Nitrogen leaves a valve chamber through this seat, which a flat rubber face, 3 mm wide, shuts with 1.2 N against up to 10 bar; when lifted, the seat must pass 100 sccm from 1 bar absolute into a vacuum. Heights count from the chamber's floor on the valve axis: the rubber rests at 2.16, an O-ring 4 x 1 lies in a recess 5.6 wide and 1.3 deep below the floor, and an M5 x 0.5 thread follows down to 6.6, with the outlet passage underneath. The chamber is 13 mm wide, a 2 mm gas hole in its floor, 5.3 off the axis, must stay open, and the yearly need is 3,000.

A 0.3 mm orifice passes about 560 sccm in the low-pressure case (0.071 mm², discharge coefficient 0.7), so there is ample reserve. Round it runs a land only 0.7 mm across. The 1.2 N presses on 0.31 mm², which gives 3.8 MPa against 1 MPa of gas, and 10 bar adds only about 0.5 N to the force needed for opening.

The land stands on a cone, 2.2 mm above the floor, so the rubber is dented by 0.04 mm. It is ground flat after turning.

The seat is turned from 7 mm hexagon bar in 316L. The hexagon takes a spanner and stops on the floor, and its corners, 4.04 mm from the axis, just clear the gas hole at 4.3. A 4 mm neck holds the O-ring with 20% squeeze. A 2 mm bore from below leaves only about 1.3 mm of fine hole to spark-erode.

CAD program (CadQuery, mm):

```python
"""Valve seat."""

from math import cos, radians, tan
import cadquery as cq

PITCH = {2.5: 0.45, 3: 0.5, 4: 0.7, 5: 0.5, 6: 1}  # metric threads; the M5 is fine
DRILLING_D = 2
SEAT_RING = (4, 1)
RING_GROOVE_W = 1.3
SEAT_M, SEAT_AF, SEAT_HEAD, SEAT_STUD = 5, 7, 1.7, 5.8
SEAT_BORE_L = 6.2
ORIFICE_D = 0.3
LAND_D = 0.7
NOZZLE_D = 1.7
NOZZLE_H = 0.5


def point_length(d):
    return d / 2 / tan(radians(59))


def drilled(d, depth, z):
    """A blind hole toward +z from a height, ending in the drill's point."""
    return (
        cq.Workplane("XZ")
        .polyline([(0, z), (d / 2, z), (d / 2, z + depth), (0, z + depth + point_length(d))])
        .close()
        .revolve(360, (0, 0), (0, 1))
    )


def hexagon(af, h):
    return cq.Workplane("XY").polygon(6, af / cos(radians(30))).extrude(h)


stud = (
    cq.Workplane("XY", origin=(0, 0, -SEAT_STUD))
    .circle(SEAT_M / 2)
    .extrude(SEAT_STUD - RING_GROOVE_W)
    .faces("<Z")
    .edges()
    .chamfer(PITCH[SEAT_M])
)
groove = (
    cq.Workplane("XY", origin=(0, 0, -RING_GROOVE_W))
    .circle(SEAT_RING[0] / 2)
    .extrude(RING_GROOVE_W)
)
nozzle = (
    cq.Workplane("XZ", origin=(0, 0, SEAT_HEAD))
    .polyline([(0, 0), (NOZZLE_D / 2, 0), (LAND_D / 2, NOZZLE_H), (0, NOZZLE_H)])
    .close()
    .revolve(360, (0, 0), (0, 1))
)

seat = (
    stud.union(groove)
    .union(hexagon(SEAT_AF, SEAT_HEAD))
    .union(nozzle)
    .cut(drilled(DRILLING_D, SEAT_BORE_L, -SEAT_STUD))
    .cut(cq.Workplane("XY").circle(ORIFICE_D / 2).extrude(2 * SEAT_STUD, both=True))
)

result = seat
```
